- Four of these hang a drone's battery tray from two thin-walled tubular rails.
- Datum: the rail's axis. The rail is a carbon tube, 12 mm in diameter with a 1 mm wall and most of its fibres lengthwise, and must not be crushed or drilled.
- The tray is 2 mm thick, with its upper face 20 mm below the axis. Each clamp has two 3.3 mm holes in it, 1 mm inboard and 11 mm outboard of the axis, for M3 × 8 screws from below.
- The tray must slide along the rails to balance the aircraft, then stay put.
- A plate lies 20 mm above the axis.
- Load: tray and battery weigh 2.2 kg; a landing gives 3 g, and one clamp may take twice its share.
- 800 a year.

Twice a quarter of 2.2 kg at 3 g is 32 N, so the load is small. The clamp's shape comes from gripping a thin tube gently and from room for the threads.

It is a single profile, 10 mm thick, milled from 6061 bar. The 12.05 mm bore fits the rail closely, so that tightening wraps the tube instead of flattening it. A 1 mm slit opens the bore on the outboard side, where an M2.5 screw pulls the ear down. Slackened, the clamp slides.

The screw is tightened to 0.3 N m and no more. That pulls about 600 N, which the ear's leverage of 2.7 turns into 1.6 kN on the tube, or 80 N/mm² across its two walls. The 0.7 N m that an M2.5 screw usually gets would make it 190 N/mm², which can crack a tube with so few fibres round it. Even without the leverage, 600 N at a friction of 0.15 on two sides holds 180 N along the rail, well above the 32 N.

The foot is 22 mm wide, so both tray screws fit in it. Their M3 threads are 7.5 mm deep and hold 6 mm of screw, two diameters. The eye's wall is 3 mm above the rail, which leaves 11 mm free below the plate overhead.

The part in CadQuery (millimetres):

```python
"""Tray clamp, about the rail's axis: the rail runs along z, y is up and x points outboard."""

import cadquery as cq

PITCH = {2: 0.4, 2.5: 0.45, 3: 0.5, 4: 0.7}
CLEAR = {2: 2.2, 2.5: 2.7, 3: 3.3, 4: 4.2}
SLIT = 1  # saw cut of every clamp
LEAD_IN = 0.4
RAIL_D = 12
RAIL_DROP = 20
RAIL_BORE = RAIL_D + 0.05
ADAPTER_T = 10
ADAPTER_EAR = 4.5
ADAPTER_SCREWS, ADAPTER_PINCH = (-1, 11), 12.8


def prism(corners, thickness):
    """A polygon, extruded both ways from z = 0; a corner's third number is its radius."""
    body = cq.Workplane("XY").polyline([p[:2] for p in corners]).close().extrude(thickness / 2, both=True)
    for x, y, radius in corners:
        body = body.edges(cq.selectors.NearestToPointSelector((x, y, 0))).fillet(radius)
    return body


def drill(at, plane, d, depth):
    return cq.Workplane(plane, origin=at).circle(d / 2).extrude(depth)


def tapped(at, plane, m, depth):
    """A blind thread, drilled three pitches deeper."""
    return drill(at, plane, m, depth).union(drill(at, plane, m - PITCH[m], depth + 3 * PITCH[m]))


drop = RAIL_DROP

section = [(-6, -drop, 0.5), (16, -drop, 0.5), (16, ADAPTER_EAR, 0.5), (8.5, ADAPTER_EAR, 3.2), (5, 9, 5), (-9, 9, 8.5), (-9, -5, 6), (-6, -10, 3.2)]
clamp = (
    prism(section, ADAPTER_T)
    .copyWorkplane(cq.Workplane("XY", origin=(0, 0, ADAPTER_T / 2)))
    .pushPoints([(0, 0)])
    .cskHole(RAIL_BORE, RAIL_BORE + 2 * LEAD_IN, 90)
    .cut(cq.Workplane("XY").box(20, SLIT, ADAPTER_T).translate((ADAPTER_PINCH, 0, 0)))
    .cut(drill((ADAPTER_PINCH, 0, 0), "ZX", CLEAR[2.5], ADAPTER_EAR))
    .cut(tapped((ADAPTER_PINCH, 0, 0), "XZ", 2.5, 7))
)
for x in ADAPTER_SCREWS:
    clamp = clamp.cut(tapped((x, -drop, 0), "ZX", 3, 7.5))

result = clamp
```
